- One of two rear supports in an open cassette for 25 silicon wafers, 300 × 0.775 mm. It shelves their rims when the cassette stands, and carries their weight when it lies with the opening up.
- Datum: the cassette's centre line, at the base plate's inner face. The supports face this line, 23° either side of straight back. Rims stop 153 mm from it.
- Ends: two 5 mm austenitic stainless plates, 271 mm apart.
- Shelves: first at 13 mm, pitch 10 ±0.1 mm, 6 mm clear or more.
- Room: 100 mm or more between the two supports; nothing over 158 mm behind the line.
- Load, opening up: 32 N / (2 cos 23°) = 17 N.
- Front down, wafers move up to 4.4 mm forward and 3 mm sideways, but must stay in.
- Bakes at 550 °C in air or nitrogen; ultrasonic washing; no grease.
- 200 a year, without special tooling.

Pitch matters most, so all 25 slots are milled in one bar from one zero; stacked shelves would add up their errors. 303 cuts freely, stands the bake and grows with the stainless plates.

The bar is 15 mm wide and 12 mm thick. At 18 mm wide, the pair would stand less than 100 mm apart. Slots are 6.5 mm high, leaving 3.5 mm teeth, and run right across, so they drain.

They are 6 mm deep. Front down, a rim backs out of one comb by up to 4.4 × cos 23° + 3 × sin 23° = 5.2 mm. That leaves 0.8 mm, all of it within the rounded mouth, so whether it holds is to be tested. The mouths are rounded by 1 mm to lead rims in.

Behind the slots 6 mm of steel remains. Spread over 271 mm, 17 N bends it with 17 × 271 / 8 = 580 N·mm, or about 7 MPa.

Two M3 threads in each end stop the comb from turning.  The comb is symmetrical across its width, so one part serves both sides. Its ends differ, though: 13 mm of steel lies below the first slot and 11.5 mm above the last, with the same threads in both. Upside down it still screws in, but every shelf then sits 1.5 mm low, and a wafer at its right height has 5 mm clear, not 6. So a drilled spot, 2 mm wide and 1 mm deep in the middle of its back, 6 mm from the end, marks the base end. It still shows from behind once the comb is in.

The part in CadQuery (millimetres):

```python
"""Rear comb. x runs up from the base plate's inner face; z = 0 is the comb's back, 159 mm from the cassette's centre line, and z points toward the wafers."""

import cadquery as cq

SLOTS, PITCH, SLOT_W, FIRST_SHELF = 25, 10, 6.5, 13
SPAN = 271
THREADS = {3: (0.5, 2.5, 3.4, 6.72), 4: (0.7, 3.3, 4.5, 8.96), 5: (0.8, 4.2, 5.5, 11.2)}
TAP_DEPTH, DRILL_DEPTH = 6.5, 8.5
TIP_R = 1
REAR_W = 15
REAR_T = 12
REAR_R = 2
REAR_FLOOR = 6
REAR_SCREW = 4
MARK_D, MARK_DEPTH, MARK_X = 2, 1, 6

SLOT_X = [FIRST_SHELF + SLOT_W / 2 + n * PITCH for n in range(SLOTS)]


def blind_holes(x, inward, d, drill, depth=TAP_DEPTH, beyond=DRILL_DEPTH - TAP_DEPTH):
    """The room of the two tapped blind holes in the comb's end face at x, REAR_SCREW either side of its middle."""
    end = cq.Workplane("YZ", origin=(x, 0, REAR_T / 2)).pushPoints([(-REAR_SCREW, 0), (REAR_SCREW, 0)])
    tapped = end.circle(d / 2).extrude(inward * depth)
    drilled = (
        cq.Workplane("YZ", origin=(x, 0, REAR_T / 2))
        .pushPoints([(-REAR_SCREW, 0), (REAR_SCREW, 0)])
        .circle(drill / 2)
        .extrude(inward * (depth + beyond))
    )
    return tapped.union(drilled)


comb = (
    cq.Workplane("YZ", origin=(0, 0, REAR_T / 2))
    .rect(REAR_W, REAR_T)
    .extrude(SPAN)
    .edges("|X")
    .fillet(REAR_R)
)

# rounded mouths lead a wafer's rim in
slot = (
    cq.Workplane("XZ")
    .moveTo(0, REAR_FLOOR)
    .hLineTo(SLOT_W / 2)
    .vLineTo(REAR_T - TIP_R)
    .tangentArcPoint((TIP_R, TIP_R))
    .hLineTo(0)
    .mirrorY()
    .extrude(REAR_W, both=True)
)
slots = cq.Workplane("XY").pushPoints([(x, 0) for x in SLOT_X]).eachpoint(lambda loc: slot.val().moved(loc))
comb = comb.cut(slots)

for x, inward in ((0, 1), (SPAN, -1)):
    comb = comb.cut(blind_holes(x, inward, 3, THREADS[3][1]))

# a drilled spot in the back marks the base end
comb = comb.cut(cq.Workplane("XY").center(MARK_X, 0).circle(MARK_D / 2).extrude(MARK_DEPTH))

result = comb
```
